A service hood of about 25 kg swings over the top of a harvester head on two shoulder screws, and each screw needs a fixed mount on the upright back plate. The hinge axis lies 16 mm behind the plate's rear face; the screw has an M12 thread 18 mm long and a 16 mm shoulder, on which the hood's own 12 mm lug, 14 mm in radius, turns 0.5 mm beside the mount. The shut hood's top lies 16 mm under the axis. Mechanics let the hood drop open, so allow 1 kN in any direction; 120 a year.

The thread is 18 long, so a plate of 20 takes all of it and gives the shoulder a flat face to seat on. Medium-strength threadlocker keeps the screw from working out as the head shakes and the hood turns on it. Nothing else is needed: no nut, and no pin to lose in the forest.

Round the M12 thread the lug has a radius of 14, which leaves 8 of steel. Its root on the back plate is longer, 42, and reaches farther up than down. The hood's lug pulls 16.5 to the side of this one's middle and 7 below the middle of the root, so a pull straight off the plate gives 1,000 × 16.5 / (42 × 20² / 6) + 1,000 × 7 / (20 × 42² / 6) + 1,000 / (42 × 20) = 8 MPa. A sideways pull bends the root with 6 and one up or down with 3, so the worst slant gives √(8² + 6² + 3²) = 10 MPa. Strength doesn't set the size; the thread and a weld long enough to hold the lug straight do.

It is laser cut from S355. A fillet all round the root would foul the hood, whose lug turns only 2 off the plate and whose top lies only 2 under this lug. So fillets with 5 mm legs run along the side away from the hood's lug, across the top, and down only the uppermost 15 of the other side; the underside stays bare. The weld thus carries more than the steel: the hood's lug pulls 26.5 beside the long fillet and 16 off the plate, at the worst slant with a lever of 31. The short fillet, 20 away and with a throat of 3.5, then takes 1,000 × 31 / 20 / (15 × 3.5) = 30 MPa even without the top one's help, and such a weld bears over 200. The thread is tapped after welding, in line with the other lug's, because two screws out of line would bind the hood.

The part in FreeCAD (millimetres):

```python
"""Hinge lug, lying on its side: x runs forward and y up the head, with the back plate's rear face at BACK_X and the hinge axis at HOOD_HINGE."""

import FreeCAD as App
import Part
from FreeCAD import Vector
from math import acos, atan2, cos, hypot, sin

BACK_X = -20
HOOD_HINGE = (-36, 1531)
HINGE_EYE = 14
HINGE_LUGS = (20, 12)
HINGE_SCREW = (16, 16, 12, 18, 24, 11)  # shoulder screw ISO 7379: shoulder across and long, thread and its length, head across and high

x, z = HOOD_HINGE
bottom = Vector(BACK_X, z - HINGE_EYE, 0)
top = Vector(BACK_X, z + 2 * HINGE_EYE, 0)

# The sloping side runs from the top corner tangent to the eye
dx, dy = top.x - x, top.y - z
angle = atan2(dy, dx) + acos(HINGE_EYE / hypot(dx, dy))
tangent = Vector(x + HINGE_EYE * cos(angle), z + HINGE_EYE * sin(angle), 0)
eye_bottom = Vector(x, z - HINGE_EYE, 0)

profile = Part.Wire([
    Part.LineSegment(bottom, top).toShape(),
    Part.LineSegment(top, tangent).toShape(),
    Part.Arc(tangent, Vector(x - HINGE_EYE, z, 0), eye_bottom).toShape(),
    Part.LineSegment(eye_bottom, bottom).toShape(),
])
lug = Part.Face(profile).extrude(Vector(0, 0, HINGE_LUGS[0]))
lug = lug.cut(Part.makeCylinder(HINGE_SCREW[2] / 2, HINGE_LUGS[0] + 2, Vector(x, z, -1)))

result = lug
Part.show(result)
```
